A valve plate 16.3 mm wide lies at the bottom of a stepped hole in a pump's cylinder head, and this part clamps it down against fuel peaks of 2,000 bar acting on a 9.5 mm circle, which is 14.2 kN. From the plate's upper face, the hole is threaded M18 x 1.5 up to 8 mm, opens to 19 mm in diameter, and ends flush with the head at 12 mm; a 16.5 x 1.5 O-ring must keep fuel at 6 bar from leaking out there. The valve's spring and retainer, 7.2 mm wide, rise 6 mm above the plate, and a vent in the plate reaches 4.1 mm from the axis and must stay open. The yearly need is 600,000.

The clamping face is a ring from 8.4 to 16.2 mm in diameter. It spreads 14.2 kN to about 94 MPa and leaves the vent free. Inside it, a recess 6.5 mm deep clears the valve's spring and retainer.

The thread ends at 8.4 mm, and an O-ring groove 16.6 mm in diameter follows. In the 19 mm mouth it leaves 1.2 mm for a 1.5 mm cord, a squeeze of a fifth. The O-ring only faces feed pressure; the high pressure is sealed under the plate.

A 12 mm hexagon socket, 4 mm deep, takes the tightening torque without standing out of the head. It leaves a 1.5 mm web above the recess.

Recess and socket both open along the axis, so the blank can be cold headed from 23MnB4 and its thread rolled. It is then hardened to 34 HRC.

The part in CadQuery (millimetres):

```python
"""Inlet plug."""

import math

import cadquery as cq

BOSS_TOP = 30
VALVE_FLOOR = 13
PLATE_T = 5

INLET_PLUG_L, INLET_SOCKET = BOSS_TOP - VALVE_FLOOR - PLATE_T, (12, 4)
PLUG_GROOVE = (16.6, 8.4, 10.6)
INLET_PLUG = [(0, 6.5), (4.2, 6.5), (4.2, 0), (8.1, 0), (9, 1), (9, PLUG_GROOVE[1]), *[(PLUG_GROOVE[0] / 2, z) for z in PLUG_GROOVE[1:]],
              (9.4, PLUG_GROOVE[2]), (9.4, INLET_PLUG_L), (0, INLET_PLUG_L)]

plug = cq.Workplane("XZ").polyline(INLET_PLUG).close().revolve(360, (0, 0, 0), (0, 1, 0))
plug = plug.edges(cq.selectors.NearestToPointSelector((0, 0, 6.5))).fillet(0.5)
plug = plug.faces(">Z").edges().fillet(0.4)

socket = (
    cq.Workplane("XY", origin=(0, 0, INLET_PLUG_L))
    .polygon(6, INLET_SOCKET[0] / math.cos(math.pi / 6))
    .extrude(-INLET_SOCKET[1])
)

result = plug.cut(socket)
```
